A bundle of up to ten thin wires, about 5 mm thick, leaves a hollow robot joint through the middle of a fixed circuit board. The far end turns up to a full turn each way, so the bundle must be tied on the joint's axis, where it only twists, and must not chafe. The board is 1.6 mm thick and has a round hole of 11 mm with a flat 4.5 mm from the axis. A turning tube ends 1 mm under the board. The tie is 2.5 mm wide and lies about 2.7 mm above the board's top. On the side away from the flat a plug is drawn past, so nothing may stand over the board there. Each arm has seven, which makes 7,000 a year, indoors.

At 7,000 a year a small mould pays, and polycarbonate is tough and insulates. The part is a bush with a post.

The bush fills the board's hole with 0.2 mm of play, and its flat stops it from turning with the wires. Nothing on it grips the board from below, so it is glued into the hole; otherwise a pull on the wires would lift it out. Its bore is 5.5 mm, opens upward by 1° of draft and is rounded by 0.8 mm at the lower mouth, where the twisting wires enter.

A rim 1.2 mm thick rests on the board, but only on the flat's side, so the plug's way stays free. From it a post 4 mm wide rises to 5.4 mm. Between rim and hook it leaves 3 mm for the tie, and the hook keeps the tie from slipping off.

The hook reaches out over the bush's flat, with nothing beneath it. The lower half of the mould can therefore form its underside, and no slide is needed.

The part in OpenSCAD (millimetres):

```openscad
// Lead anchor. A bush with a hooked post. The bus lead is tied to it on the joint's axis, so that it only twists there, clear of the turning tube's lip; z = 0 is the board's top.

$fn = 96;
eps = 0.01;

BOARD = 1.6;
ANCHOR_SEAT = 11;
ANCHOR_FLAT = 4.5;
ANCHOR_PLAY = 0.2;
ANCHOR_BORE = 5.5;
ANCHOR_RIM = 13;
ANCHOR_LIP = 1.2;
ANCHOR_POST = 4;
ANCHOR_HEIGHT = 5.4;

draft = 1;
bore_fillet = 0.8;
back = ANCHOR_FLAT - ANCHOR_PLAY / 2;

// The hole in a servo board's middle; its flat keeps the lead anchor from turning.
module anchor_seat(play = 0) {
    offset(r = 1.5) offset(delta = -1.5)
        difference() {
            circle(d = ANCHOR_SEAT - play);
            translate([-ANCHOR_SEAT / 2, ANCHOR_FLAT - play / 2])
                square(ANCHOR_SEAT);
        }
}

// It opens upward by a degree of draft, and its lower rim is rounded.
module anchor_bore() {
    top = ANCHOR_HEIGHT + eps;
    fillet_r = ANCHOR_BORE / 2 + bore_fillet * (tan(draft) + 1 / cos(draft));
    fillet_z = -BOARD + bore_fillet;
    rotate_extrude()
        polygon(concat(
            [[0, -BOARD - eps], [fillet_r, -BOARD - eps]],
            [for (a = [0 : 26])
                let (angle = 270 - a * (90 + draft) / 26)
                [fillet_r + bore_fillet * cos(angle), fillet_z + bore_fillet * sin(angle)]],
            [[ANCHOR_BORE / 2 + (BOARD + top) * tan(draft), top], [0, top]]
        ));
}

difference() {
    union() {
        translate([0, 0, -BOARD])
            linear_extrude(BOARD)
                anchor_seat(ANCHOR_PLAY);
        linear_extrude(ANCHOR_LIP)
            intersection() {
                circle(d = ANCHOR_RIM);
                translate([-ANCHOR_RIM, 0])
                    square([2 * ANCHOR_RIM, back]);
            }
        translate([-ANCHOR_POST / 2, 0, 0])
            cube([ANCHOR_POST, back, ANCHOR_HEIGHT]);
        translate([-ANCHOR_POST / 2, 0, ANCHOR_HEIGHT - ANCHOR_LIP])
            cube([ANCHOR_POST, back + ANCHOR_LIP, ANCHOR_LIP]);
    }
    anchor_bore();
}
```
